- Front end of a 17.7 kg servo motor: ties it to the machine, holds front bearing and brake. Mounting face z = 0, z to the rear, y up.
- Machine: spigot 130 j6, 3.5 high; four M10 bolts at 45° on a 165 circle. A pulley may touch the shaft's shoulder at z = 0.
- Bearing 35 x 80 x 21 from z = 14; ahead of it a 1 mm shim and circlip DIN 472 80 x 2.5.
- Brake: seat z = 38, pilot 70 x 2.5, four M5 x 16 through 5 mm, on a 102 circle at 45°.
- Housing: joint z = 30, pilot 130.92 x 6 with O-ring 128 x 1.5; eight M4 threads on a 142 circle, 9° beside the diagonals; 3 mm dowel at (26.5, 63.8), 5 proud.
- Earth stud M4 x 20 on top, z = 12, 12 proud.
- Bearing load 1,900 N radial, 300 N axial; torque 60 N m.
- About 110 °C; 5,000 a year.

The flange joins four round fits and many screw holes, so it is die cast in A380, and its fits, faces and holes are machined.

- The plate is 137 mm square and 12 thick, to carry the four bolts. A groove 6 deep inside the spigot leaves a web of 3.5 mm instead of a solid block.
- The bearing hub is 90 mm across at its rear, 5 mm of wall round the 80 bore. A lip of 70 mm behind the bearing takes the rearward push and also centres the brake.
- The ring round the bearing ends 1 mm behind the mounting face, so a pulley against the shaft's shoulder runs free.
- The M4 screws enter from the front. Their counterbores are 5 deep for 4 mm heads, so the mounting face stays clear.
- Four ribs tie hub to rim; the top one is widened to about 8 mm for the earth stud.
- The outer wall runs all round, because the O-ring needs an unbroken bore of 131 mm.

CAD program (CadQuery, mm):

```python
"""Flange."""

import math
import cadquery as cq

BODY_R = 70  # arcs at the sides and the bottom
FLAT = 68.5  # top face and edges of the flange plate, from the axis
SIDE_LEAN = 10  # degrees, of the flats beside each arc
FLUTE, FLUTE_R, LOBE_R = 48, 10, 4  # corner flutes for the mounting bolts
TOP_HALF, BEVEL_LOW = 36.5, 63  # where the top's bevels begin and end
HOUSING_AT = 30
STOCK = 0.5  # on faces that are machined
DRAFT, CORE_DRAFT, PIN_DRAFT = 1, 1.5, 2  # degrees: outside, inside and in holes
PIN_DEEP, RIB_END = 11, 67.5
WALL = 3.5
RIB = 3
CAST_R = 2
LEAD_IN = 0.5
PILOT_D = 131
PILOT_L = 6
PILOT_DEEP = PILOT_L + 0.5
DOWEL_L = 10
DOWEL_SPOT = (26.5, 63.8)
DOWEL_FREE = 3.2
FLANGE_L, FLANGE_LEDGE = HOUSING_AT, HOUSING_AT - PILOT_DEEP
TIE_R, TIE_SPREAD = 71, 9  # in pairs, so many degrees to each side of the diagonals
TIE_HOLE = 4.5
TIE_SINK_D = 8.5
TIE_SINK = 5
TAP_DRILL = {2.5: 2.05, 3: 2.5, 4: 3.3, 5: 4.2, 8: 6.8}
PITCH = {2.5: 0.45, 3: 0.5, 4: 0.7, 5: 0.8, 8: 1.25}
PLATE_T, PLATE_R = 12, 9.5
MOUNT_PCD, MOUNT_D = 165, 11
SPIGOT_D, SPIGOT_H, SPIGOT_BORE = 130, 3.5, 121
RING_D, MOAT_DEEP = 95, 6  # raised inner ring and the groove round it
RING_AT = 1  # the ring's face lies behind the shaft's shoulder, clear of a pulley
HUB_D, RIB_TOP = 90, 22
FLUTE_CORE_R, FLUTE_CORE_D, FLUTE_CORE_DEEP = 73.7, 3, 7  # in the plate's back, at the foot of each flute
GUTTER_AT, GUTTER_W = 4, 2  # cores the plate out round the web
LOBE_CORE_R, LOBE_CORE_SPREAD, LOBE_CORE_D, LOBE_CORE_DEEP = 69.5, 15.5, 5, 24  # from the rear, beside each screw
DIMPLE_D, DIMPLE_R, DIMPLE_SPREAD = 3.5, 81.5, 7
SEAT_LIP_D, BRAKE_AT = 70, 38  # shoulder behind the bearing; it centres the brake
STUD_AT, STUD_D, STUD_L, STUD_HIGH = 12, 4, 20, 12  # earth stud
STUD_SEAT, STUD_SEAT_D = 68, 10
FRONT_OD = 80
FRONT_W = 21
FRONT_AT = 14
SHIM_T = 1
BORE_CLIP_T = 2.5
BORE_CLIP_GROOVE = 83.5
BORE_CLIP_SLOT = 2.65
BORE_CLIP_AT = FRONT_AT - SHIM_T - BORE_CLIP_T
BRAKE_FLANGE_T = 5
BRAKE_PCD, BRAKE_SCREW, BRAKE_SCREW_L, BRAKE_BOSS_D = 102, 5, 16, 10.2


def tan(degrees):
    return math.tan(math.radians(degrees))


def turned(x, y, degrees):
    c, s = math.cos(math.radians(degrees)), math.sin(math.radians(degrees))
    return x * c - y * s, x * s + y * c


def ring_of(radius, count, first=0):
    return [turned(radius, 0, first + 360 * k / count) for k in range(count)]


def pairs_of(radius, spread):
    """Eight places, so many degrees to each side of the diagonals."""
    return ring_of(radius, 4, 45 - spread) + ring_of(radius, 4, 45 + spread)


TIE_SPOTS = pairs_of(TIE_R, TIE_SPREAD)
MOUNT_SPOTS = ring_of(MOUNT_PCD / 2, 4, 45)
BRAKE_SPOTS = ring_of(BRAKE_PCD / 2, 4, 45)


def level(z):
    return cq.Workplane("XY", origin=(0, 0, z))


def outline(workplane, corners):
    """A closed wire from corners (x, y) or (x, y, radius)."""
    points = [cq.Vector(c[0], c[1]) for c in corners]
    path = workplane
    for k, corner in enumerate(corners):
        at = points[k]
        back = (points[k - 1] - at).normalized()
        ahead = (points[(k + 1) % len(points)] - at).normalized()
        half = back.getAngle(ahead) / 2
        radius = corner[2] if len(corner) > 2 else 0
        reach = radius / math.tan(half)
        start = at + back * reach
        path = path.lineTo(start.x, start.y) if k else path.moveTo(start.x, start.y)
        if radius:
            middle = at + (back + ahead).normalized() * (radius / math.sin(half) - radius)
            path = path.threePointArc(middle, at + ahead * reach)
    return path.close()


def revolved(corners):
    """A round body from half its section through the axis, with corners (radius, z)."""
    return outline(cq.Workplane("XZ"), corners).revolve(360, (0, 0, 0), (0, 1, 0))


def section_corners():
    """The body's section."""
    apex = BODY_R / math.cos(math.radians(SIDE_LEAN))
    lobe = apex - FLUTE * tan(SIDE_LEAN)
    right = [(TOP_HALF, FLAT, 3), (FLUTE, BEVEL_LOW, 2), (FLUTE, FLUTE, FLUTE_R), (lobe, FLUTE, LOBE_R), (apex, 0, BODY_R),
             (lobe, -FLUTE, LOBE_R), (FLUTE, -FLUTE, FLUTE_R), (FLUTE, -lobe, LOBE_R)]
    return [(-x, y, r) for x, y, r in right] + [(0, -apex, BODY_R)] + right[::-1]


def socket_waste(face, floor, inside):
    """What is turned away from a rear face and from the bore that takes a pilot."""
    r = PILOT_D / 2
    return revolved([(inside, face + 2), (inside, floor), (r, floor), (r, face - LEAD_IN), (r + LEAD_IN, face), (100, face), (100, face + 2)])


def drill_depth(d, thread):
    return thread + 4 * PITCH[d]


def drilled(d, deep):
    """A blind hole from z = 0 down, with a point of 140 degrees."""
    return revolved([(0, 1), (d / 2, 1), (d / 2, -deep), (0, -deep - d / 2 / tan(70))])


def core_pin(d, deep):
    """A cast hole from z = 0 down."""
    return revolved([(0, 0), (d / 2, 0), (d / 2 - deep * tan(PIN_DRAFT), -deep, 0.6), (0, -deep)])


def tapped(d, thread):
    """A tapped hole from z = 0 down."""
    core, deep = TAP_DRILL[d] / 2, drill_depth(d, thread)
    return revolved([(0, 1), (d / 2, 1), (d / 2, -thread), (core, -thread), (core, -deep), (0, -deep - core / tan(70))])


def from_rear(tool, spots, z):
    return level(z).pushPoints(spots).eachpoint(lambda at: tool.val().moved(at), True)


def from_front(tool, spots, z):
    return from_rear(tool.rotate((0, 0, 0), (1, 0, 0), 180), spots, z)


def flange_casting():
    rear, hub_end, web = FLANGE_L + STOCK, BRAKE_AT + STOCK, MOAT_DEEP + WALL
    lip, seat_end = SEAT_LIP_D / 2 - STOCK, FRONT_AT + FRONT_W - STOCK
    room = PILOT_D / 2 - STOCK + 0.2
    flange = outline(level(-STOCK), section_corners()).extrude(rear + STOCK, taper=DRAFT)
    plate = [(-FLAT, -FLAT, PLATE_R), (FLAT, -FLAT, PLATE_R), (FLAT, FLAT, PLATE_R), (-FLAT, FLAT, PLATE_R)]
    flange = flange.union(outline(level(-STOCK), plate).extrude(PLATE_T + STOCK, taper=2 * DRAFT))

    # the hollow, whose wall runs all round for the housing's O-ring, and the bearing hub
    gutter = room - (rear - GUTTER_AT) * tan(DRAFT)
    flange = flange.cut(revolved([(0, rear), (room, rear), (gutter, GUTTER_AT, 0.9), (gutter - GUTTER_W, GUTTER_AT, 0.9), (gutter - GUTTER_W - 0.3, web, CAST_R), (0, web)]))
    foot = HUB_D / 2 + (hub_end - web) * tan(CORE_DRAFT)
    flange = flange.union(revolved([(0, 0), (foot + 2 * CAST_R, 0), (foot + 2 * CAST_R, web), (foot, web, CAST_R), (HUB_D / 2, hub_end), (0, hub_end)]))

    # bosses for the brake, ribs, and a wider rib for the earth stud
    boss_r = BRAKE_BOSS_D / 2
    neck = math.sqrt(boss_r**2 - RIB**2)
    boss = (
        cq.Workplane("XY")
        .moveTo(-BRAKE_BOSS_D, -RIB)
        .lineTo(-neck, -RIB)
        .threePointArc((boss_r, 0), (-neck, RIB))
        .lineTo(-BRAKE_BOSS_D, RIB)
        .close()
        .extrude(hub_end - web + 1, taper=DRAFT)
    )
    flange = flange.union(
        level(web - 1).polarArray(BRAKE_PCD / 2, 45, 360, 4).eachpoint(lambda at: boss.val().moved(at), True)
    )
    span = RIB_END - FRONT_OD / 2
    rib_mid, rib_high = FRONT_OD / 2 + span / 2, RIB_TOP - GUTTER_AT + 1
    flange = flange.union(
        level(GUTTER_AT - 1).polarArray(rib_mid, 180, 180, 3).rect(span, RIB + 1.5).extrude(rib_high, taper=2 * DRAFT)
    )
    flange = flange.union(
        level(GUTTER_AT - 1).center(0, rib_mid).rect(2 * STUD_D + 0.5, span).extrude(rib_high, taper=2 * DRAFT)
    )

    # spigot, and the groove inside it
    tip = -SPIGOT_H - STOCK
    flange = flange.union(revolved([(SPIGOT_BORE / 2, tip), (SPIGOT_D / 2 + STOCK, tip), (SPIGOT_D / 2 + STOCK + 0.2, -STOCK), (SPIGOT_BORE / 2, -STOCK)]))
    flange = flange.cut(revolved([(SPIGOT_BORE / 2 + 0.2, tip), (SPIGOT_BORE / 2 - 0.7, MOAT_DEEP, CAST_R), (RING_D / 2 + 0.5, MOAT_DEEP, CAST_R), (RING_D / 2 - 0.3, tip)]))
    flange = flange.cut(cq.Workplane("XY").circle(RING_D / 2 + 1).extrude(RING_AT - STOCK, both=True))

    # cored bearing seat and mounting holes
    flange = flange.cut(revolved([(0, -STOCK), (FRONT_OD / 2 - 0.3, -STOCK), (FRONT_OD / 2 - 0.3 - tan(DRAFT) * (seat_end + STOCK), seat_end, 1), (lip, seat_end), (lip - 0.2, hub_end), (0, hub_end)]))
    mount_core = revolved([(0, 0), (MOUNT_D / 2 - 0.2, 0), (MOUNT_D / 2 - 0.6, PLATE_T + STOCK), (0, PLATE_T + STOCK)])
    flange = flange.cut(from_rear(mount_core, MOUNT_SPOTS, -STOCK))

    # cored dimples in the plate's back, and leads of the screw holes
    tie_core = core_pin(TIE_HOLE - 0.5, PIN_DEEP)
    return (
        flange.cut(from_rear(core_pin(DIMPLE_D, DIMPLE_D), pairs_of(DIMPLE_R, DIMPLE_SPREAD), PLATE_T))
        .cut(from_rear(core_pin(FLUTE_CORE_D, FLUTE_CORE_DEEP), ring_of(FLUTE_CORE_R, 4, 45), PLATE_T))
        .cut(from_front(core_pin(TIE_SINK_D - 0.5, TIE_SINK + STOCK / 2), TIE_SPOTS, -STOCK))
        .cut(from_front(tie_core, TIE_SPOTS, TIE_SINK - STOCK / 2))
        .cut(from_rear(tie_core, TIE_SPOTS, rear))
        .cut(from_rear(core_pin(LOBE_CORE_D, LOBE_CORE_DEEP), pairs_of(LOBE_CORE_R, LOBE_CORE_SPREAD), rear))
        .cut(from_rear(core_pin(TAP_DRILL[BRAKE_SCREW] - 0.5, PIN_DEEP), BRAKE_SPOTS, hub_end))
    )


def make_flange():
    seat, near, far = FRONT_OD / 2, BORE_CLIP_AT, BORE_CLIP_AT + BORE_CLIP_SLOT
    flange = flange_casting()
    # mounting face and spigot, 130 j6
    flange = flange.cut(revolved([(100, 0), (SPIGOT_D / 2, 0), (SPIGOT_D / 2, LEAD_IN - SPIGOT_H), (SPIGOT_D / 2 - LEAD_IN, -SPIGOT_H), (RING_D / 2 + 4, -SPIGOT_H), (RING_D / 2 + 4, -10), (100, -10)]))
    # inner ring, bearing seat 80 H7, circlip groove, centring of the brake
    flange = flange.cut(revolved([(0, -10), (RING_D / 2 + 3, -10), (RING_D / 2 + 3, RING_AT), (seat + LEAD_IN, RING_AT), (seat, RING_AT + LEAD_IN), (seat, near), (BORE_CLIP_GROOVE / 2, near), (BORE_CLIP_GROOVE / 2, far), (seat, far),
                                  (seat, FRONT_AT + FRONT_W), (SEAT_LIP_D / 2, FRONT_AT + FRONT_W), (SEAT_LIP_D / 2, BRAKE_AT), (60, BRAKE_AT), (60, BRAKE_AT + 2), (0, BRAKE_AT + 2)]))
    flange = flange.cut(socket_waste(FLANGE_L, FLANGE_LEDGE, 60))

    front = cq.Workplane(cq.Plane(origin=(0, 0, 0), xDir=(1, 0, 0), normal=(0, 0, -1)))
    flange = (
        flange.copyWorkplane(front)
        .pushPoints(MOUNT_SPOTS)
        .hole(MOUNT_D, PLATE_T + 1)
        .pushPoints(TIE_SPOTS)
        .cboreHole(TIE_HOLE, TIE_SINK_D, TIE_SINK, HOUSING_AT + 1)
    )
    flange = flange.cut(from_rear(tapped(BRAKE_SCREW, BRAKE_SCREW_L - BRAKE_FLANGE_T + 2), BRAKE_SPOTS, BRAKE_AT))
    flange = flange.cut(from_rear(drilled(DOWEL_FREE, DOWEL_L / 2 + 1), [DOWEL_SPOT], FLANGE_L))

    stud_spot = (0, STUD_SEAT, STUD_AT)
    stud_hole = tapped(STUD_D, STUD_L - STUD_HIGH + 1).rotate((0, 0, 0), (1, 0, 0), -90).translate(stud_spot)
    return (
        flange.cut(cq.Workplane("ZX", origin=stud_spot).circle(STUD_SEAT_D / 2).extrude(2))
        .cut(stud_hole)
    )


result = make_flange()
```
